A lid is needed for a robot gripper's case. It bears the upper ends of two finger shafts and keeps hands out of the gears. Positions are across / out from the wrist axis, in mm; depths count from the case's rim.

- The case is 86 wide, from 33.7 to 106 out. It has side walls only up to 58.5; beyond that the fingers need the sides open.
- M3 threads in the rim: ±39.5/45 and ±39.5/54. One more is in a 7 mm pillar at 0/101, level with the rim.
- Finger shafts, 8 mm, at ±25/77, run in bushes 8 x 10 x 4. Each loads its bush with up to 900 N.
- An idler gear's 4 mm pin, pressed into the case, needs support at -3.2/84.3.
- The shafts' gears are 32 mm across, 0.5 to 8.5 deep. The idler gear, and the motor's pinion at 3.2/69.7, are 18 mm across, 0.2 to 9.0 deep. Finger cranks sweep below 9.0.
- 40 a year.

The lid has to place two shafts and close a gap that the case leaves open. I mill it from 6061. Bush seats, the idler pin's hole, skirt and outline are cut in one set-up, and the pin places the lid on the case. The screws' 0.2 mm of play still lets the lid turn about the pin, by up to 0.1 mm at the shafts. Over the 38 mm between a shaft's two bushes that is a tilt of 0.01 mm in a 4 mm bush, which the shaft's 0.04 mm of running play takes up.

The plate is 4.76 mm thick. The 4 mm bushes end flush with its top, where a 0.4 mm lead-in leaves 3.6 mm of seat. At 900 N each seat bears 900 / (10 × 3.6) = 25 MPa.

Beyond the case's walls a skirt hangs down 8.7 mm. It covers the shafts' gears, which end at 8.5 mm, and all but the last 0.3 mm of pinion and idler gear, and stays 0.3 mm above the cranks. Inside, it is hollowed to a slot 33.5 mm wide round both shafts' gears, 0.75 mm clear of their teeth and 0.4 mm clear of the pinion's and the idler gear's.

The lid seats only on the rim and the pillar, which are level, so five screws pull it flat. The skirt touches nothing: its hole round the 7 mm pillar is 8 mm wide.

The part in build123d (millimetres):

```python
"""Gripper lid. It seats on walls and pillar with z = 0, and its skirt hangs free round the gears and the pillar."""

import math
from collections import namedtuple
from build123d import *

SMALL_YOKE = 40  # flange to the next axis, in neck and wrists
T5 = 4.76
T6 = 6.35
CLEAR = {2: 2.2, 3: 3.4, 4: 4.5, 5: 5.5, 6: 6.6}
PRESS = 0.02  # off a hole that grips a bought pin or ring
SLIP = 0.02  # play on a dowel, or under a floating ring
LEAD_IN = 0.4
Servo = namedtuple("Servo", "name frame head side length corner bolt row stations barrel thread flange circle bearing screw pin pin_circle seat disc "
                            "case_end wall_at room board cover socket motor stages rated peak speed")
Rollers = namedtuple("Rollers", "bore track outside width")
Socket = namedtuple("Socket", "width height length hood out pin")
SMALL = Servo(name="small", frame="small", head="small", side=42, length=84, corner=2.5, bolt=17, row=14, stations=(39, 51, 63),
              barrel=41, thread=38, flange=34, circle=28, bearing=Rollers(20, 27.7, 36, 8), screw=4, pin=3, pin_circle=13, seat=36, disc=1.8,
              case_end=28, wall_at=35, room=32, board=35, cover=7.5, socket=Socket(11, 4.9, 8, 7, 8, 1.2), motor=(24, 31), stages=(6.75, 45), rated=5.1, peak=10, speed=196)
IDLER_GAP = 2
ABOVE = (Align.CENTER, Align.CENTER, Align.MIN)
CENTRE = [(0, 0)]


def grid(xs, ys):
    return [(x, y) for x in xs for y in ys]


def both(*sizes):
    return [sign * size for size in sizes for sign in (-1, 1)]


def mirrored(at):
    """A point and its mirror image."""
    return grid(both(at[0]), [at[1]])


def polar(radius, angle):
    return radius * math.cos(math.radians(angle)), radius * math.sin(math.radians(angle))


def corner_angle(a, b, opposite):
    """Between sides a and b of a triangle."""
    return math.degrees(math.acos((a * a + b * b - opposite * opposite) / (2 * a * b)))


def bolt_circle(d, count=8, start=0):
    return [polar(d / 2, start + 360 * k / count) for k in range(count)]


def symmetric(*corners):
    """The corners of a right half, bottom to top, and their mirror images."""
    return [*corners, *[(-c[0], *c[1:]) for c in reversed(corners)]]


def outline(corners, radius=2):
    """A sketch through corners (x, y) or (x, y, radius), anticlockwise."""
    with BuildSketch() as sketch:
        Polygon(*[c[:2] for c in corners], align=None)
        for x, y, r in [(*c, radius)[:3] for c in corners]:
            if r:
                fillet(sketch.vertices().sort_by_distance((x, y, 0))[0], r)
    return sketch.sketch


def oblong(x0, x1, y0, y1, radius=2):
    return outline([(x0, y0), (x1, y0), (x1, y1), (x0, y1)], radius)


def disc(d, z0, z1, points=CENTRE, mode=Mode.ADD):
    with Locations(*[(x, y, min(z0, z1)) for x, y in points]):
        Cylinder(d / 2, abs(z1 - z0), align=ABOVE, mode=mode)


def bore(d, z0, z1, points=CENTRE):
    disc(d, z0, z1, points, Mode.SUBTRACT)


def lead_in(piece, d, *heights, by=LEAD_IN):
    """Chamfers the round edges of that diameter at those heights."""
    chamfer([e for e in piece.edges().filter_by(GeomType.CIRCLE)
             if abs(e.radius - d / 2) < 1e-3 and any(abs(e.arc_center.Z - z) < 1e-3 for z in heights)], by)


SMALL_FACE = (SMALL.length + IDLER_GAP) / 2
PALM_LID = 16.2
PALM_ROOT, PALM_WALL, WALL_END, PALM_SHOULDER, PALM_END = SMALL_YOKE - T6, 7, 58.5, 86, 106
PILLAR_AT = (0, 101)
PILLAR_ROOM = 8
BUSH_WALL = 1
LINK_AT = (12, 88)
LINK_STEP = (13, -11)
CRANK_AT = (LINK_AT[0] + LINK_STEP[0], LINK_AT[1] + LINK_STEP[1])
PALM_LID_HOLES = [*grid(both(SMALL_FACE - PALM_WALL / 2), (45, 54)), PILLAR_AT]
MODULE = 1
CRANK_TEETH = 30
PINION_TEETH = 16
PINION_ANGLE = corner_angle(CRANK_AT[0], MODULE * PINION_TEETH / 2, MODULE * (CRANK_TEETH + PINION_TEETH) / 2)
PINION_AT, IDLER_AT = [(x, CRANK_AT[1] + y) for x, y in bolt_circle(MODULE * PINION_TEETH, 2, -PINION_ANGLE)]
SKIRT_Z = 7.5
CRANK_SHAFT = 8
PIVOT = 4


def palm_section():
    return outline(symmetric((SMALL_FACE, PALM_ROOT, 0), (SMALL_FACE, PALM_SHOULDER, 6), (22, PALM_END, 8)))


with BuildPart() as lid:
    extrude(palm_section(), T5)
    with BuildSketch():
        add(palm_section())
        add(oblong(*both(SMALL_FACE), 0, WALL_END + 0.2, 0), mode=Mode.SUBTRACT)
        with Locations((0, CRANK_AT[1])):
            SlotCenterToCenter(2 * CRANK_AT[0], MODULE * (CRANK_TEETH + 3.5), mode=Mode.SUBTRACT)
    extrude(amount=SKIRT_Z - PALM_LID)
    bore(CRANK_SHAFT + 2 * BUSH_WALL - PRESS, 0, T5, mirrored(CRANK_AT))
    lead_in(lid, CRANK_SHAFT + 2 * BUSH_WALL - PRESS, T5)
    bore(PIVOT + SLIP, 0, T5, [IDLER_AT])
    bore(PILLAR_ROOM, SKIRT_Z - PALM_LID, 0, [PILLAR_AT])
    bore(CLEAR[3], 0, T5, PALM_LID_HOLES)

result = lid.part
```
